A camera and antenna mast stands on the deck of a mobile robot. Its lowest member is a 40 × 40 × 2 mm square tube of stainless steel, and this part joins it to the deck.

1. The deck is 8 mm thick, with four M6 threads at ±24 along and ±32 across from the tube's middle. They go right through, into the dry hull.
2. The mast's weight leans to the rear with about 10 N m. Allow three times that for stairs.
3. A cable gland, 21 mm across, stands 8 to the rear and 66 to the left of the tube's middle.
4. The mast can be taken off with a hex key.
5. It is rained on and rinsed.
6. We build 6 robots a year.

The tube is stainless, so a plate of the same 304 welds to it and needs no paint. It is cut by laser, 68 × 84 × 6 mm with 6 mm corners, and tumbled to break its edges.

With 30 N m along the robot and 48 mm between the screw rows, two screws share 30 / 0.048 = 625 N, a light load for M6. M6 × 14 screws go through 6 mm of plate and use all 8 mm of the deck's thread. They go in with thread locker, which also seals the threads against rain and rinsing; put on fresh locker each time the mast is refitted.

The screws stand 12 mm outside the tube's side faces. Their 10 mm heads therefore clear the tube by 7 mm, enough for the weld and the key. The plate's edge, 42 mm from the middle, stays 13 mm short of the cable gland. There is also an 8 mm hole in the middle.

CAD program (CadQuery, mm):

```python
"""Mast foot."""

import cadquery as cq

CLEAR = {3: 3.4, 4: 4.5, 5: 5.5, 6: 6.6, 8: 9, 10: 11}  # clearance holes

MAST_FOOT_T = 6

result = (
    cq.Workplane("XY")
    .box(2 * 34, 2 * 42, MAST_FOOT_T, centered=(True, True, False))
    .edges("|Z")
    .fillet(6)
    .faces(">Z")
    .workplane(origin=(0, 0, MAST_FOOT_T))
    .rarray(2 * 24, 2 * 32, 2, 2)
    .hole(CLEAR[6])
    .faces(">Z")
    .workplane(origin=(0, 0, MAST_FOOT_T))
    .hole(8)
)
```
